Please design the three-legged packet for the core of a 950 VA, 50 Hz transformer. Nine packets, each 10 mm thick, lie side by side, entering the coil from alternate ends. The datum is the coil's centre.

- Bobbin: bore 50.3 wide and 90.9 deep for all nine. Outside it is 99 wide and 74.5 tall, and it must fit between the outer legs.
- Closing bar: a straight bar, 150 x 25 and 10 thick, lies across the open leg ends, 37.5 from the datum.
- Clamping studs: in sleeves of 7.6 diameter, 62.5 to either side and 50 from the datum, at the closed end.

The middle leg of the full stack carries a peak flux of 5.9 mWb, which returns equally through both sides. The core is varnished and runs hot in 40 °C air. We need 27,000 a year, so wasted sheet counts.

The flux settles the legs. A 50 mm middle leg slides into the 50.3 mm bore. Nineteen 0.5 mm sheets give 9.5 mm of steel per packet, so nine give 50 x 85.5 = 4,275 mm² and 5.9 mWb makes 1.38 T. The outer legs and the back carry half each, so 25 mm keeps them at the same density.

M400-50A electrical steel is stamped and interlocked in the die, so a packet is handled as one piece. The windows are 25 x 75 mm. Two E's blanked leg to leg leave two pieces of 25 x 150 mm, exactly the closing bars, so the windows give no scrap.

The 8 mm stud holes sit in the closed corners. The narrowest way across the steel there runs from the window's corner to the hole, 13.7 mm, and from the hole to the nearest outer edge, 8.5 mm. That leaves 22.2 mm, less than the 25 mm of a leg, so the density rises to 1.56 T, but only beside the hole and still well short of the steel's saturation near 2 T.

The model, in OpenSCAD:

```openscad
// E packet.

$fn = 96;

LEG = 25;
CORE_W = 6 * LEG;
CORE_H = 5 * LEG;
WINDOW_H = 3 * LEG;
PACKET = 10;
STUD_X = 2.5 * LEG;
STUD_Z = 2 * LEG;
CORE_HOLE = 8;
eps = 0.01;

module span(u0, u1, v0, v1) {
    translate([u0, v0])
        square([u1 - u0, v1 - v0]);
}

module packet() {
    rotate([90, 0, 0])
        linear_extrude(height = PACKET, center = true)
            difference() {
                span(-CORE_W / 2, CORE_W / 2, -CORE_H / 2, WINDOW_H / 2);
                for (x = [-1.5 * LEG, 1.5 * LEG])
                    span(x - LEG / 2, x + LEG / 2, -WINDOW_H / 2, WINDOW_H / 2 + eps);
                for (x = [-STUD_X, STUD_X])
                    translate([x, -STUD_Z])
                        circle(d = CORE_HOLE);
            }
}

packet();
```
